A small air cylinder swings between the two ears of a steel bracket. We need the pin that joins them, 20,000 a year. Positions are from the middle of the pin.

- The cylinder's tail is 8 mm wide, centred, with a 4 H9 hole.
- The ears run from 4.15 to 6.15 mm on each side, with plated holes of about 4.08 mm. The pin must turn freely in both.
- A bought E-clip, DIN 6799 size 2.3 and 0.6 mm thick, goes outside each ear. The standard asks for a 2.3 mm seat.
- End play with both clips fitted: 0.3 to 0.9 mm, because the ears vary.
- Overall length: 19 mm at most, as brackets stand side by side.
- The tail loads the pin crosswise with up to 79 N, reversing up to 50 times a minute.
- Oil mist and condensation are normal, and a fitter pushes the pin in by hand.

Drawn 4 h9 bar already fits the 4 H9 tail and the ear holes, so the diameter, drawn here at 3.98 mm, is left as it comes. Stainless steel 303 resists the condensation without plating on the running surface, and it turns easily.

Strength is no problem. With the load taken as a point midway between ear centres 10.3 mm apart, bending is 79 × 10.3 / 4 / 6.19 = 33 MPa.

A groove near each end takes a clip: 2.3 mm across the bottom as the standard asks, and 0.65 mm wide for the 0.6 mm clip. The inner walls are 12.9 mm apart, against 12.3 mm over the ears, so end play is 0.6 to 0.7 mm. Both grooves are cut in one chucking to hold that spacing.

A land of 1.15 mm outside each groove backs the clip and brings the length to 16.5 mm. Chamfers of 0.25 mm help the pin into the holes.

The model, in OpenSCAD:

```openscad
// Pivot pin. It lies along z, with its middle at the origin.

$fn = 96;

EYE_W = 8;
PIVOT_D = 4;
SHEET = 2;
GAP = EYE_W + 0.3;
WIDTH = GAP + 2 * SHEET;
CLIP_T = 0.6;
PIN_D = PIVOT_D - 0.02;  // 4 h9 bar as drawn: it runs in the plated ears and in the 4 H9 eye
PIN_L = 16.5;
PIN_CHAMFER = 0.25;
GROOVE_D = 2.3;  // DIN 6799
GROOVE_W = CLIP_T + 0.05;
GROOVE_SPAN = WIDTH + 0.6;  // between the inner walls, with room for the scatter of strip and bends
GROOVE_Z = (GROOVE_SPAN + GROOVE_W) / 2;

module bar() {
    r = PIN_D / 2;
    rotate_extrude()
        polygon([
            [0, -PIN_L / 2],
            [r - PIN_CHAMFER, -PIN_L / 2],
            [r, -PIN_L / 2 + PIN_CHAMFER],
            [r, PIN_L / 2 - PIN_CHAMFER],
            [r - PIN_CHAMFER, PIN_L / 2],
            [0, PIN_L / 2]
        ]);
}

module groove() {
    rotate_extrude()
        translate([GROOVE_D / 2, -GROOVE_W / 2])
            square([PIN_D - GROOVE_D / 2, GROOVE_W]);
}

difference() {
    bar();
    for (z = [-GROOVE_Z, GROOVE_Z])
        translate([0, 0, z])
            groove();
}
```
